- A still cover round a turning PTO shaft; it telescopes over a smaller guard tube.
- Datum: the tube's end in the guard cone, x = 0.
- Cone neck: 68.4 mm bore from x = 0 to 24, with a ledge at x = 0 that takes a push on the tube's end.
- Six pegs in the neck at 30°, 90° and so on. Each is 8 mm wide with a round nose of 5 mm radius at x = 8.3, toward the tube's end, and a ramp toward +x, and stands 1.4 mm inside a 68 mm circle. The pegs must hold the tube both endways and in turning.
- The smaller guard tube is 62 mm outside. Its end lies at x = 26 closed and moves out to x = 258; the two must still overlap.
- The opposite cone's neck comes to x = 350 when closed.
- Years of sun, frost and knocks; fitted without tools.
- 50,000 a year.

A plain round tube with one wall calls for extrusion, then sawing and piercing. HDPE stays tough in frost, and a UV-stabilised grade stands the sun.

The outside is 68 mm, an easy fit in the neck. With a 2 mm wall the bore is 64 mm, so the smaller tube slides with 1 mm a side, enough for tubes that are not quite round.

At 348 mm long it stops 2 mm short of the opposite cone when closed, and at full extension it still covers 90 mm of the other tube.

Six 10 mm holes, centred 13 mm from the end, snap over the pegs as the tube is pushed in. The hole's edge then lies against the peg's round nose, with 8 mm of wall between hole and tube end to take a pull. The round holes fit the pegs' noses and stop the tube from turning in the cone.

The model, in FreeCAD:

```python
"""Outer guard tube. Its end in the cone, the brief's x = 0, lies at x = 130 here."""

import FreeCAD as App
import Part
from FreeCAD import Vector

LIP = 130
OUTER_GUARD_D = 68
GUARD_WALL = 2
GUARD_L = 348
PEGS = 6
PEG_HOLE = 10
PEG_HOLE_AT = 143

PEG_ANGLES = [360 * (k + 0.5) / PEGS for k in range(PEGS)]
d = OUTER_GUARD_D

start = Vector(LIP, 0, 0)
axis = Vector(1, 0, 0)
tube = Part.makeCylinder(d / 2, GUARD_L, start, axis).cut(
    Part.makeCylinder(d / 2 - GUARD_WALL, GUARD_L, start, axis)
)

peg_hole = Part.makeCylinder(PEG_HOLE / 2, d, Vector(PEG_HOLE_AT, 0, 0))
for angle in PEG_ANGLES:
    tube = tube.cut(peg_hole.rotated(Vector(0, 0, 0), axis, angle))

result = tube
Part.show(result)
```
